- First driver of a small servo's gear train, fixed on the motor's shaft.
- Datum: the motor's front face, z along the shaft.
- Shaft: 1.0 mm, plain, ending at z = 2.3. The motor's nose reaches z = 0.8 and stands still.
- It drives an acetal wheel at 4:1, 5.0 mm away: 40 teeth, module 0.2, 20°, shift -0.35. That wheel's teeth lie at z = 0.95 to 1.75, and can rise by 0.15 mm.
- Another wheel passes over the shaft's end at z = 2.85.
- Torque is 2.2 mN m stalled; speed is up to 17,200 rpm, both ways, greased.
- Yearly need: 60,000.

4:1 against 40 teeth means 10 teeth. A shift of +0.35 balances the wheel's, keeps the 5.0 mm centres and thickens the pinion's roots. The tooth force is only 2.2 mN m / 0.94 mm = 2.3 N, so brass is ample.

The section is constant, so I buy drawn pinion wire with the teeth already on it, then drill, ream and part off. No tooth has to be cut.

The bore is 0.99 mm for a light press on the shaft. Between bore and tooth root 0.325 mm remains, which is why the press is no tighter.

A length of 1.4 mm, flush with the shaft's end, reaches down to z = 0.9. That covers the wheel through its whole end play and stays 0.1 mm off the nose. The teeth are thinned by 0.04 mm for backlash, so the acetal ones keep their full thickness.

CAD program (build123d, mm):

```python
"""Motor pinion. z = 0 is its end next to the motor, 0.9 mm in front of the motor's front face."""

from collections import namedtuple
from math import acos, cos, degrees, pi, radians, sin, tan
from build123d import *

Gear = namedtuple("Gear", "module teeth shift thinning tip_d")
PRESSURE_ANGLE = 20
MOTOR_PINION = Gear(0.2, 10, 0.35, 0.04, 2.5)
LIGHT_PRESS = 0.01  # interference on the steel shafts
MOTOR_PINION_FACE = 1.4
MOTOR_SHAFT_D = 1


def polar(radius, angle):
    return radius * cos(radians(angle)), radius * sin(radians(angle))


def root_radius(gear):
    return gear.module * (gear.teeth / 2 + gear.shift - 1.25)


def gear_outline(gear):
    """Involute teeth with round roots, one tooth on +x."""
    pitch_r, pressure = gear.module * gear.teeth / 2, radians(PRESSURE_ANGLE)
    base_r, tip_r, root_r = pitch_r * cos(pressure), gear.tip_d / 2, root_radius(gear)
    foot_r = max(base_r, root_r + 0.25 * gear.module)
    thickness = gear.module * (pi / 2 + 2 * gear.shift * tan(pressure)) - gear.thinning

    def flank(radius, side, middle=0):
        roll = acos(base_r / radius)
        half = thickness / (2 * pitch_r) + tan(pressure) - pressure - tan(roll) + roll
        return polar(radius, middle + side * degrees(half))

    radii, step = [foot_r + (tip_r - foot_r) * share for share in (0, 0.15, 0.35, 0.65, 1)], 360 / gear.teeth
    with BuildLine() as tooth:
        for side in (-1, 1):
            ThreePointArc(*(flank(r, side) for r in radii[:3]))
            ThreePointArc(*(flank(r, side) for r in radii[2:]))
        ThreePointArc(flank(tip_r, -1), (tip_r, 0), flank(tip_r, 1))
        ThreePointArc(flank(foot_r, 1), polar(root_r, step / 2), flank(foot_r, -1, step))
    with BuildSketch() as outline:
        make_face([Rot(Z=k * step) * edge for k in range(gear.teeth) for edge in tooth.edges()])
    return outline.sketch


with BuildPart() as pinion:
    extrude(gear_outline(MOTOR_PINION), amount=MOTOR_PINION_FACE, dir=(0, 0, 1))
    Hole((MOTOR_SHAFT_D - LIGHT_PRESS) / 2)

result = pinion.part
```
